Thirteen thin leads gather on one flat side of a motor, 28.6 mm from its shaft, and leave as a 9 mm round cable; this part covers them from the front and, with the motor's rear cover, clamps the cable against a tug. Heights are from the shaft's axis and lengths from the mounting face: the cable leaves square to the shaft at 71.4 mm, where the rear cover ends in a half hood 24.4 mm wide and 44.5 mm high with a half collar, 12.6 mm across, up to 49.8 mm. The seam runs at 71.4 mm above a height of 37 mm and at 56.3 mm below 31.5 mm, with a slant between; two 2.5 x 20 mm tapping screws go into holes 9.8 mm deep in the cover, at a height of 41.2 mm and 8.7 mm to each side, and the plastic must be self-extinguishing, for 6,000 motors a year.

Splitting the hood along the cable's axis lets the finished cable be laid in sideways, with its plug already on. This half repeats the half collar, and its outside follows the cover's to within 0.3 mm along the seam.

It is moulded in flame-retardant glass-filled nylon with 1.6 mm walls. The mould parts along the slanted seam, and the side and top walls lean half a degree from it.

Three ribs in the collar reach 0.3 mm into the cable's jacket. They hold a pull before it comes to the solder joints and plugs.

The screws come from the front through bosses in the upper corners. Their heads sit in two scoops at 60 mm, so 11.4 mm of each screw lies in the hood and 8.6 mm in the cover, 1.2 mm short of the hole's end. The hood begins at 45 mm, and its front slopes up to the full height.

The part in CadQuery (millimetres):

```python
"""Cable hood."""

import math
import cadquery as cq

FRAME = 57.2
HALF = FRAME / 2
MOTOR_END = 56.3
WALL = 1.6
DRAFT = 0.5
HOOD_HALF = 12.5
HOOD_TOP = 44.8
HOOD_R = 3.3
HOOD_FRONT = 45
HOOD_BROW = (37, 56)
HOOD_EDGE = 1
HOOD_JOG = (31.5, 37)
CABLE_Z = 71.4
CABLE_D = 9
COLLAR_D = 12.6
COLLAR_H = 5
GRIP_RIB = 0.3
SCOOP_AT = (5.2, 38.4)
SCOOP_R = 3
SCOOP_END = 60
HOOD_SCREWS = [(-8.7, 41.2), (8.7, 41.2)]
HOOD_BOSS_R = 2.8
HOOD_CLEAR = 2.9


def drafted(sketch, start, end, angle):
    """The sketch laid at z = start and drawn to z = end, narrowing by the draft angle."""
    return cq.Workplane("XY", origin=(0, 0, start)).placeSketch(sketch).extrude(end - start, taper=angle)


def outline(points):
    """A closed outline through (u, v) or (u, v, corner radius)."""
    sketch = cq.Sketch().polygon([p[:2] for p in points + points[:1]])
    for u, v, radius in (p for p in points if len(p) > 2):
        sketch = sketch.reset().vertices(cq.selectors.NearestToPointSelector((u, v, 0))).fillet(radius)
    return sketch.reset()


def across(points):
    """A prism across the hood through side-view points (y, z)."""
    return cq.Workplane("YZ").polyline(points).close().extrude(FRAME, both=True)


def hood_section(inset, foot):
    half, top = HOOD_HALF - inset, HOOD_TOP - inset
    return outline([(-half, foot), (half, foot), (half, top, HOOD_R - inset), (-half, top, HOOD_R - inset)])


def before_seam():
    """All that lies in front of the jogged seam between hood and cover."""
    low, high = HOOD_JOG
    return across([(-FRAME, MOTOR_END), (low, MOTOR_END), (high, CABLE_Z), (FRAME + 20, CABLE_Z), (FRAME + 20, 0), (-FRAME, 0)])


def collar():
    """The split collar round the cable, which stands on the hood along y."""
    r, top = COLLAR_D / 2, HOOD_TOP + COLLAR_H
    profile = outline([(0, HOOD_TOP - 1), (r + 1, HOOD_TOP - 1), (r + 1, HOOD_TOP - 0.3), (r - 0.3, HOOD_TOP + 0.8, 1), (r, HOOD_TOP + 2, 2), (r, top, 1), (0, top + 0.3)])
    return cq.Workplane("XY", origin=(0, 0, CABLE_Z)).placeSketch(profile).revolve(360, (0, 0, 0), (0, 1, 0))


def cable_bore():
    """The collar's bore, with three ribs that bite into the jacket."""
    r = CABLE_D / 2 + 0.1
    ribs = [p for k in range(3) for y in [HOOD_TOP - 0.6 + 1.6 * k] for p in ((r, y - 0.5), (r - 0.1 - GRIP_RIB, y), (r, y + 0.5))]
    return (
        cq.Workplane("XY", origin=(0, 0, CABLE_Z))
        .polyline([(0, HOOD_JOG[1]), (r, HOOD_JOG[1] + 0.5), *ribs, (r, HOOD_TOP + COLLAR_H + 1), (0, HOOD_TOP + COLLAR_H + 1)])
        .close()
        .revolve(360, (0, 0, 0), (0, 1, 0))
    )


def hood_boss(start, end):
    """A screw boss that fills the right upper corner of the hood."""
    x, y = HOOD_SCREWS[1]
    near, far, top = x - HOOD_BOSS_R, HOOD_HALF - WALL / 2, HOOD_TOP - WALL / 2
    return drafted(outline([(near, y - HOOD_BOSS_R, HOOD_BOSS_R - 0.3), (far, y - HOOD_BOSS_R), (far, top, HOOD_R - WALL / 2), (near, top)]), start, end, DRAFT)


def hood_body(inset=0):
    """The hood's outside, or with an inset its room."""
    brow, crown = HOOD_BROW
    lean = inset / math.cos(math.atan2(crown - HOOD_FRONT, HOOD_TOP - brow))
    x, y = SCOOP_AT[0] - inset, SCOOP_AT[1] - inset
    scoop = drafted(outline([(x, y, SCOOP_R + inset), (HALF, y), (HALF, FRAME), (x, FRAME)]), HOOD_FRONT, SCOOP_END + inset, DRAFT)
    body = (
        drafted(hood_section(inset, HALF - 0.1 - 2 * inset), CABLE_Z, HOOD_FRONT + inset, DRAFT)
        .cut(across([(brow - 3, HOOD_FRONT + lean - 3 * (crown - HOOD_FRONT) / (HOOD_TOP - brow)), (HOOD_TOP, crown + lean), (FRAME, crown + lean), (FRAME, 0), (brow - 3, 0)]))
        .cut(scoop)
        .cut(scoop.mirror("YZ"))
    )
    if not inset:
        brow_faces = body.faces().filter(lambda face: face.normalAt().z < -0.5 and face.Center().z < crown)
        body = brow_faces.edges().filter(lambda edge: edge.Center().y > HALF + 1).fillet(HOOD_EDGE)
    return body


def hood_screw_holes():
    return (
        cq.Workplane("XY", origin=(0, 0, CABLE_Z))
        .pushPoints(HOOD_SCREWS)
        .circle(HOOD_CLEAR / 2)
        .extrude(SCOOP_END - CABLE_Z, taper=DRAFT)
    )


boss = hood_boss(SCOOP_END + WALL / 2, CABLE_Z)

result = (
    hood_body()
    .cut(hood_body(WALL))
    .union(boss)
    .union(boss.mirror("YZ"))
    .union(collar())
    .intersect(before_seam())
    .cut(cable_bore())
    .cut(hood_screw_holes())
)
```
